This is the main frame of a small three-wheel robot base for classrooms. It holds three gearmotors and carries a battery and an upper deck. Heights are from the floor, radii from the base's centre.

- Motors: axles radial, 120° apart, 24 high; gearhead faces at radius 95, bodies inward. Each is 22 across, with a nose 10 across and 4 long, and four M2 threads 4 deep on a 16 circle, two of them level with the axle.
- A retaining clip on each shaft starts 4.2 outside the gearhead face.
- Motor fittings reach 43.9 high.
- Six M3 standoffs stand on top at 47, in pairs 33 apart, at 83.5 along each axle's direction.
- A twin lead, 5.2 x 2.6, rises near each motor.
- Battery and boards fix with M3 screws at varied spacings.
- Load: 20 N upward at radius 126.8 on any wheel; 1 N m about any axle.
- Keep 8 clear of the floor.
- Indoor use; 2,000 a year.

The motors need upright faces and the battery a flat floor, so one 2 mm sheet of 5052-H32 does both: laser cut, then bent six times into three flanges with lips. At 2,000 a year this needs no press tool.

The underside lies at 45, 1.1 above the motor fittings. Each flange is 44 wide and ends 9 above the floor. The lip's 2 mm inside bend stops at 13, exactly where the gearhead's lower edge sits. A 10.5 hole takes the nose, and the 2 mm wall ends well short of the shaft clip.

Sixteen 3.4 slots take M3 screws at varied spacings. An 8 mm curved slot near each motor passes the lead. Across it, 20 N × 54 mm on 37 mm of remaining sheet gives 44 MPa, well below yield. The narrow webs between the straight slots need a load test.

The model, in FreeCAD:

```python
"""Lower deck."""

import math

import FreeCAD as App
import Part
from FreeCAD import Vector

STATIONS = {"rear": 90, "left": 210, "right": 330}  # direction of each axle from +x
LOWER_T = 2
LOWER_TOP = 47
FLANGE_R, FLANGE_W, LIP = 97, 44, 10.5
FLANGE_DEEP = 38
BEND_R = 2  # one thickness, the least that 5052 bears
DECK_R = FLANGE_R - LOWER_T - BEND_R  # centre to the hexagon's short edges
LIP_CORNER = 3
CENTRE_HOLE = 20
SLOT_W, SLOT_TURN = 3.4, 30  # passes M3 screws after coating; the pattern's first mirror line lies on the left motor
RAY_FROM, RAY_TO, RAY_ANGLES = 20, 60, (0, 45, 90, 135, 180, 225, 270, 315)
SHORT_SLOT, SHORT_PLACES = 30, ((45, 20), (20, 50))  # middles, mirrored into all four quarters
CURVED_W, CURVED_AT, CURVED_R, CURVED_ARC = 8, 75, 30, 44
POST_R, POST_GAP, POST_HOLE = 83.5, 33, 3.4
WHEEL_D = 48
AXLE_Z = WHEEL_D / 2
MOTOR_AT = FLANGE_R - LOWER_T
NOSE_HOLE = 10.5
MOUNT_PCD = 16
MOUNT_HOLE = 2.4


def turned(shape, angle):
    """A copy of the shape, turned about the z axis."""
    return shape.rotated(Vector(0, 0, 0), Vector(0, 0, 1), angle)


def line(a, b):
    return Part.LineSegment(a, b).toShape()


def arc(a, b, c):
    return Part.Arc(a, b, c).toShape()


def disc(diameter, x=0, y=0):
    return Part.Face(Part.Wire(Part.makeCircle(diameter / 2, Vector(x, y, 0))))


def straight_slot(length, x, y):
    """A slot along x with its middle at (x, y); the length is between the end centres."""
    h, r = length / 2, SLOT_W / 2
    a, b = Vector(x - h, y - r, 0), Vector(x + h, y - r, 0)
    c, d = Vector(x + h, y + r, 0), Vector(x - h, y + r, 0)
    return Part.Face(Part.Wire([
        line(a, b),
        arc(b, Vector(x + h + r, y, 0), c),
        line(c, d),
        arc(d, Vector(x - h - r, y, 0), a),
    ]))


def curved_slot():
    """The round-ended slot along an arc, on the +x side."""
    centre = Vector(CURVED_AT - CURVED_R, 0, 0)
    r = CURVED_W / 2
    inner, outer = CURVED_R - r, CURVED_R + r
    c, s = math.cos(math.radians(CURVED_ARC / 2)), math.sin(math.radians(CURVED_ARC / 2))
    in_low, in_high = centre + Vector(inner * c, -inner * s, 0), centre + Vector(inner * c, inner * s, 0)
    out_low, out_high = centre + Vector(outer * c, -outer * s, 0), centre + Vector(outer * c, outer * s, 0)
    tip_low = centre + Vector(CURVED_R * c - r * s, -CURVED_R * s - r * c, 0)
    tip_high = centre + Vector(CURVED_R * c - r * s, CURVED_R * s + r * c, 0)
    return Part.Face(Part.Wire([
        arc(out_low, centre + Vector(outer, 0, 0), out_high),
        arc(out_high, tip_high, in_high),
        arc(in_high, centre + Vector(inner, 0, 0), in_low),
        arc(in_low, tip_low, out_low),
    ]))


def deck_sketch():
    """The hexagon with all its openings, alike in both decks."""
    points = []
    for a in STATIONS.values():
        turn = App.Rotation(Vector(0, 0, 1), a)
        points += [turn.multVec(Vector(DECK_R, side * FLANGE_W / 2, 0)) for side in (-1, 1)]
    hexagon = Part.Face(Part.makePolygon(points + points[:1]))

    openings = [disc(CENTRE_HOLE)]
    for a in RAY_ANGLES:
        openings.append(turned(straight_slot(RAY_TO - RAY_FROM, (RAY_FROM + RAY_TO) / 2, 0), SLOT_TURN + a))
    for x, y in SHORT_PLACES:
        for sx in (-1, 1):
            for sy in (-1, 1):
                openings.append(turned(straight_slot(SHORT_SLOT, sx * x, sy * y), SLOT_TURN))
    for a in STATIONS.values():
        openings.append(turned(curved_slot(), a))
        for y in (-POST_GAP / 2, POST_GAP / 2):
            openings.append(turned(disc(POST_HOLE, POST_R, y), a))
    return hexagon.cut(openings).Faces[0]


def motor_flange():
    """One flange with its lip, on the +x edge of a deck whose underside is z = 0."""
    bottom, axle = LOWER_T - FLANGE_DEEP, AXLE_Z - LOWER_TOP + LOWER_T
    outer_r = BEND_R + LOWER_T
    high, low = -BEND_R, bottom + outer_r  # heights of the two bends' centres
    k = math.sqrt(0.5)

    def p(x, z):
        return Vector(x, -FLANGE_W / 2, z)

    section = Part.Wire([
        line(p(DECK_R, LOWER_T), p(DECK_R, 0)),
        arc(p(DECK_R, 0), p(DECK_R + BEND_R * k, high + BEND_R * k), p(MOTOR_AT, high)),
        line(p(MOTOR_AT, high), p(MOTOR_AT, low)),
        arc(p(MOTOR_AT, low), p(DECK_R + BEND_R * k, low - BEND_R * k), p(DECK_R, bottom + LOWER_T)),
        line(p(DECK_R, bottom + LOWER_T), p(FLANGE_R - LIP, bottom + LOWER_T)),
        line(p(FLANGE_R - LIP, bottom + LOWER_T), p(FLANGE_R - LIP, bottom)),
        line(p(FLANGE_R - LIP, bottom), p(DECK_R, bottom)),
        arc(p(DECK_R, bottom), p(DECK_R + outer_r * k, low - outer_r * k), p(FLANGE_R, low)),
        line(p(FLANGE_R, low), p(FLANGE_R, high)),
        arc(p(FLANGE_R, high), p(DECK_R + outer_r * k, high + outer_r * k), p(DECK_R, LOWER_T)),
    ])
    flange = Part.Face(section).extrude(Vector(0, FLANGE_W, 0))

    corners = [e for e in flange.Edges
               if abs(e.CenterOfMass.x - (FLANGE_R - LIP)) < 0.001 and abs(e.Length - LOWER_T) < 0.001]
    flange = flange.makeFillet(LIP_CORNER, corners)

    along = Vector(1, 0, 0)
    holes = [Part.makeCylinder(NOSE_HOLE / 2, LOWER_T, Vector(MOTOR_AT, 0, axle), along)]
    r = MOUNT_PCD / 2
    for y, z in ((r, 0), (0, r), (-r, 0), (0, -r)):
        holes.append(Part.makeCylinder(MOUNT_HOLE / 2, LOWER_T, Vector(MOTOR_AT, y, axle + z), along))
    return flange.cut(holes)


flange = motor_flange()
deck = deck_sketch().extrude(Vector(0, 0, LOWER_T))
deck = deck.multiFuse([turned(flange, a) for a in STATIONS.values()]).removeSplitter()

result = deck
Part.show(result)
```
